Loose wood screws wait in a bin behind a turning drum. Design the bin's walls. Datum: drum axis x = 0, front face y = 0, base z = 0.

- Front: an existing plate, 246 mm wide, 10 mm thick and 270 mm high, with M4 threads in both side edges at y = 5, z = 60 and 220.
- Rear: a gear motor of 0.77 kg bolts on from behind at y = 150, axis z = 130. Four M4 threads on a 49.5 mm square, pilot 19.6 mm; 2.5 N m, 5 at peak.
- A vibrating track 10.5 mm wide leaves through the rear at x = 58. Track and hanging screws reach from z = 134 to 177 and must not touch.
- A valve hangs outside on the left: M4 screws at y = 88 and 112, z = 195.
- A steel chute will be welded inside.

Screws scrape the walls all day. 100 a year.

Three walls are missing round the front plate, so one sheet bent into a U makes them all. It is 250 mm wide outside, which puts its 2 mm sides flat against the 246 mm plate, and it reaches back to y = 150 at the full height of 270 mm.

The rear wall doubles as the motor mount. It has a 20 mm hole for the pilot and four 4.5 mm holes, screwed from inside. At 5 N m and 35 mm radius each screw sees about 36 N.

The track's window is 13 x 48 mm, from z = 131 to 179. That leaves 1.25 mm on each side of the track and 2 mm or more above and below.

Stainless 304 has no paint for the screws to wear off, and the chute can be welded to it. All holes are laser-cut before the two bends.

The part in CadQuery (millimetres):

```python
"""Hopper."""

import cadquery as cq

BOTH = (-1, 1)
CLEAR = {3: 3.4, 4: 4.5, 5: 5.5, 6: 6.6, 8: 9, 10: 11}  # ISO 273 clearance holes


def four(a, b):
    """The corners of a centred a x b pattern."""
    return [(u * a / 2, v * b / 2) for u in BOTH for v in BOTH]


FEEDER_H = 270
DRUM_Z = 130
RING_W = 246
RING_T = 10
HOPPER_T, HOPPER_L, HOPPER_SCREWS, HOPPER_HOLE = 2, 150, (60, 220), (75, 255, 6)
GEARBOX_HOLES = four(49.5, 49.5)
GEARBOX_WAY = 20
BLOW_AT = (100, 195)
VALVE_SCREWS = (-12, 12)
TRACK_X = 58
TRACK_WINDOW = (13, 48, 155)  # wide, high, middle

HOPPER_X = RING_W / 2 + HOPPER_T

# Sheet bent to an inside radius of HOPPER_T
inside = (
    cq.Workplane("XY")
    .box(RING_W, HOPPER_L - HOPPER_T, FEEDER_H, centered=(True, False, False))
    .edges("|Z and >Y")
    .fillet(HOPPER_T)
)
hopper = (
    cq.Workplane("XY")
    .box(2 * HOPPER_X, HOPPER_L, FEEDER_H, centered=(True, False, False))
    .edges("|Z and >Y")
    .fillet(2 * HOPPER_T)
    .cut(inside)
)

# Holes through both sides
left = cq.Workplane("YZ", origin=(-HOPPER_X, 0, 0))
side_holes = (
    left.pushPoints([(RING_T / 2, z) for z in HOPPER_SCREWS])
    .circle(CLEAR[4] / 2)
    .pushPoints([HOPPER_HOLE[:2]])
    .circle(HOPPER_HOLE[2] / 2)
    .extrude(2 * HOPPER_X)
)

# Valve screws, in the left side only
valve_holes = (
    cq.Workplane("YZ", origin=(-HOPPER_X, 0, 0))
    .pushPoints([(BLOW_AT[0] + y, BLOW_AT[1]) for y in VALVE_SCREWS])
    .circle(CLEAR[4] / 2)
    .extrude(HOPPER_T)
)

# Gearbox holes and track window, in the back
gearbox_holes = (
    cq.Workplane("XZ", origin=(0, HOPPER_L, DRUM_Z))
    .pushPoints(GEARBOX_HOLES)
    .circle(CLEAR[4] / 2)
    .pushPoints([(0, 0)])
    .circle(GEARBOX_WAY / 2)
    .extrude(HOPPER_T)
)
window = (
    cq.Workplane("XZ", origin=(TRACK_X, HOPPER_L, TRACK_WINDOW[2]))
    .rect(*TRACK_WINDOW[:2])
    .extrude(HOPPER_T)
    .edges("|Y")
    .fillet(1)
)

result = hopper.cut(side_holes).cut(valve_holes).cut(gearbox_holes).cut(window)
```
